The barrel of a rubber band cannon is fixed to the front of a tilting box. This part is that front.

Datum: the tilt axis at the box's middle; x to the right seen from the front, z up.
- Side walls: 3 mm thick, at x = ±15. Each has tabs 6.5 mm high at z = 2 and 21, and an M3 screw at z = 11.5.
- Floor: one tab, 10 x 3 mm, at x = 0, z = -5.
- Barrel: 3 mm thick, at x = -5.75. It has tabs 5 mm high at z = 14 and 27, and an M3 screw at z = 20.5.
- Loads: 3 N of band pull pushes the barrel rearward; a hand can put 1.3 N sideways on the muzzle, 94 mm ahead.
- Room: the frame's sides are 46 mm apart, and the band crosses above z = 33. This plate's front face is 24.5 mm ahead of the tilt axis. The frame's front cross plate stands 26.5 mm ahead of the axis, with its top at z = -4.8 while the box is level. The box tilts from 10° down to 40° up.
- Output: 1,000 a year.

The worst load is the sideways push: 1.3 N x 94 mm = 122 N mm at the barrel's root. The barrel's screw clamps it against this plate, and two slots 13 mm apart locate it, so a flat 3 mm MDF plate serves. Laser cutting makes all the slots in one setting, which keeps the barrel square to the box.

Slots have 0.25 mm of play, and screw holes are 3.4 mm.

I make the plate 37.2 mm wide. That leaves 2 mm outside the wall slots and 4.4 mm to each side of the frame. It runs from z = -8.6 to 32. The top covers the upper barrel slot by 2.4 mm and stays below the band. The lower front edge swings at √(24.5² + 8.6²) = 25.97 mm from the tilt axis, and the cross plate's upper edge lies at √(26.5² + 4.8²) = 26.93 mm, so it passes with 1 mm to spare.

The model, in build123d:

```python
"""Head front plate, lying flat: y is the brief's z, and the front face is up."""

from build123d import *

T = 3  # MDF
SLOT_PLAY = 0.25  # takes up the scatter of sheet and cut; the screws draw the joints tight
SLOT_W = T + SLOT_PLAY
CORNER_R = 1.5
TAB = 6.5  # tabs to both sides of a screw
LONG_TAB = 10  # floor tabs
M3_CLEAR = 3.4
SERVO_UP = 6.8
EAR_T = 2.5
BOSS_H = 4
BOSS_TOP = SERVO_UP + BOSS_H
SPLINE_H = 3
SPLINE_TOP = BOSS_TOP + SPLINE_H
HORN_TOP = SPLINE_TOP + 1.2
ARM_T = 1.5
ARM_Z = HORN_TOP - ARM_T
YOKE_HALF = 23  # to the cheeks' inner faces
HEAD_HALF = YOKE_HALF + T + EAR_T - HORN_TOP  # to the walls' inner faces
WALL_X = HEAD_HALF + T / 2
HEAD_W, HEAD_BOTTOM, HEAD_TOP = 37.2, -8.6, 32
HEAD_FLOOR_Z = -6.5
WALL_SCREW_Z, WALL_TAB_PITCH = 11.5, 19
RELEASE_X = -(HEAD_HALF + T + EAR_T)
LEVER_T = 2  # 2.7 lies between the horn's arm and the gear cover, too little for the 3 mm sheet
LEVER_Z = ARM_Z - LEVER_T
BARREL_X = RELEASE_X + (LEVER_Z + HORN_TOP) / 2  # in the plane of lever and horn
BLADE_SCREW_Z, BLADE_TAB, BLADE_TAB_PITCH = 20.5, 5, 13  # tabs


def joint_holes(width, pitch):
    """Two upright slots with a screw hole between them."""
    with BuildSketch() as sketch:
        with GridLocations(0, pitch, 1, 2):
            Rectangle(SLOT_W, width + SLOT_PLAY)
        Circle(M3_CLEAR / 2)
    return sketch.sketch


def head_end():
    """What front and rear plate have, in the head's x and z."""
    with BuildSketch() as sketch:
        with Locations((0, HEAD_BOTTOM)):
            RectangleRounded(HEAD_W, HEAD_TOP - HEAD_BOTTOM, CORNER_R, align=(Align.CENTER, Align.MIN))
        with Locations((0, WALL_SCREW_Z)), GridLocations(2 * WALL_X, 0, 2, 1):
            add(joint_holes(TAB, WALL_TAB_PITCH), mode=Mode.SUBTRACT)
        with Locations((0, HEAD_FLOOR_Z + T / 2)):
            Rectangle(LONG_TAB + SLOT_PLAY, SLOT_W, mode=Mode.SUBTRACT)
    return sketch.sketch


with BuildPart() as plate:
    with BuildSketch():
        add(head_end())
        with Locations((BARREL_X, BLADE_SCREW_Z)):
            add(joint_holes(BLADE_TAB, BLADE_TAB_PITCH), mode=Mode.SUBTRACT)
    extrude(amount=T)

result = plate.part
```
